Please design the piece that joins a soccer robot's ankle to its sole. Datum is the ankle's roll axis, running fore and aft, midway between the faces for horn and bearing.

- The unit fills the axis from 21.8 mm in front to 18.2 mm behind, where its output stands out to 23.2 mm, and rolls 25 degrees each way. Near the axis it dips 20 mm below it. A plate on it passes 11 mm above the axis, over your front end.
- Behind, a 28 mm horn bears forward on you at 25 mm. It has a 9 mm hub, four 2 mm pins on a 15 mm circle at 45 degrees, and two M2 holes level on that circle.
- In front, a 10 mm bearing's flange bears on you at 25 mm.
- The sole's top is 26 mm below the axis. It has M2.5 holes 10 mm to each side and 17 mm fore and aft, round a 20 x 22 mm opening.

One foot carries 30 N, with 2 N m about the roll or pitch axis. Indoor use. We need two a year.

The horn and the bearing's flange bear on faces 50 mm apart, and the servo unit needs the space between. A slice of 50 x 40 mm aluminium tube with 1.5 mm walls gives both faces and the floor in one piece, with no joint to work loose. I mill away its roof and leave two cheeks.

Each cheek ends in a 10.5 mm radius about the axis, because the plate above passes at 11 mm. From there it widens to the full 32 mm at the floor, which takes the four sole screws.

The stalled servo puts 2 N m / (4 x 7.5 mm) = 67 N on each pin, or 22 MPa on the thin wall, so 1.5 mm is enough. Cross moments reach the cheeks as 2 N m / 48.5 mm = 41 N.

The bearing's seat is 10.05 mm, which leaves room for retaining compound. Seat and horn pilot are reamed in line, so that the joint turns freely. The floor is open over the sole's opening, and the rear wall has a 14 x 8.5 mm window.

CAD program (CadQuery, mm):

```python
"""Foot fork. A slice of tube about the ankle roll axis: bearing in front, horn behind."""

import math
import cadquery as cq

ANKLE_Z = 28  # floor to ankle roll axis
CLEAR = {1.6: 1.8, 2: 2.2, 2.2: 2.4, 2.5: 2.7, 3: 3.2, 8: 8.4}
PIN_D = 2


class LegServo:
    race = 10  # bearing MF104ZZ
    cheek = 1.5  # thickness of the fork's cheek


GLUE_GAP = 0.05  # on a bearing seat's diameter, for retaining compound


def seat_d(servo):
    """Diameter of the seat for the bearing at the servo's back, which is in front here."""
    return servo.race + GLUE_GAP


HORN_HUB = 9
HORN_CIRCLE = 15
PILOT_PLAY, LEAD_IN = 0.1, 0.3
WALL, TUBE_R = LegServo.cheek, 1.5  # all rectangular tubes
TUBE_W = 50
CHEEK_R = 10.5
WINDOW_R = 3.5
SOLE_T = 2
FOOT_TUBE_H, FOOT_FORK_L = 40, 32
FOOT_SCREWS = [(x, y) for x in (-10, 10) for y in (-17, 17)]
FOOT_FORK_WINDOW, FOOT_HEEL_WINDOW = (20, 22), (-7, 7, -20.5, -12)


def ring(d, count=4, start=45):
    return [(d / 2 * math.cos(a), d / 2 * math.sin(a)) for a in (math.radians(start + 360 * k / count) for k in range(count))]


def cheek(centre, r, *base):
    """A round end about an axis, with tangents to the first and last of the base points, which run anticlockwise."""
    def touch(point, side):
        du, dv = point[0] - centre[0], point[1] - centre[1]
        a = math.atan2(dv, du) + side * math.acos(r / math.hypot(du, dv))
        return centre[0] + r * math.cos(a), centre[1] + r * math.sin(a)

    start, end = touch(base[0], -1), touch(base[-1], 1)
    return (
        cq.Workplane("XZ")
        .polyline([start, *base, end])
        .threePointArc((centre[0], centre[1] + r), start)
        .close()
    )


HORN_PINS, HORN_BOLTS = ring(HORN_CIRCLE), ring(HORN_CIRCLE, 2, 0)

SOLE_TOP = SOLE_T - ANKLE_Z

half, floor = FOOT_FORK_L / 2, SOLE_TOP + WALL

tube = (
    cq.Workplane("XY")
    .box(FOOT_FORK_L, TUBE_W, FOOT_TUBE_H)
    .edges("|X")
    .fillet(TUBE_R)
    .cut(cq.Workplane("XY").box(FOOT_FORK_L, TUBE_W - 2 * WALL, FOOT_TUBE_H - 2 * WALL))
    .translate((0, 0, SOLE_TOP + FOOT_TUBE_H / 2))
)
outline = cheek(
    (0, 0), CHEEK_R, (-half, floor + WALL), (-half, SOLE_TOP), (half, SOLE_TOP), (half, floor + WALL)
).extrude(TUBE_W, both=True)

sole = cq.Workplane("XY", origin=(0, 0, SOLE_TOP))
sole_window = sole.rect(*FOOT_FORK_WINDOW).extrude(WALL).edges("|Z").fillet(WINDOW_R)
sole_holes = sole.pushPoints(FOOT_SCREWS).circle(CLEAR[2.5] / 2).extrude(WALL)

# The pilot for a leg horn's hub, holes for four spring pins that take its torque, and two for the bolts that hold it on.
horn_holes = (
    cq.Workplane("XZ", origin=(0, TUBE_W / 2, 0))
    .circle((HORN_HUB + PILOT_PLAY) / 2)
    .pushPoints(HORN_PINS)
    .circle(PIN_D / 2)
    .pushPoints(HORN_BOLTS)
    .circle(CLEAR[2] / 2)
    .extrude(WALL)
)
u0, u1, v0, v1 = FOOT_HEEL_WINDOW
heel_window = (
    cq.Workplane("XZ", origin=(0, TUBE_W / 2, 0))
    .center((u0 + u1) / 2, (v0 + v1) / 2)
    .rect(u1 - u0, v1 - v0)
    .extrude(WALL)
    .edges("|Y")
    .fillet(WINDOW_R)
)

# The bearing seat goes through the front cheek from its outside, with a lead-in.
result = (
    tube.intersect(outline)
    .cut(sole_window)
    .cut(sole_holes)
    .cut(horn_holes)
    .cut(heel_window)
    .copyWorkplane(cq.Workplane("XZ", origin=(0, -TUBE_W / 2, 0)))
    .pushPoints([(0, 0)])
    .cskHole(seat_d(LegServo), seat_d(LegServo) + 2 * LEAD_IN, 90, depth=LegServo.cheek)
)
```
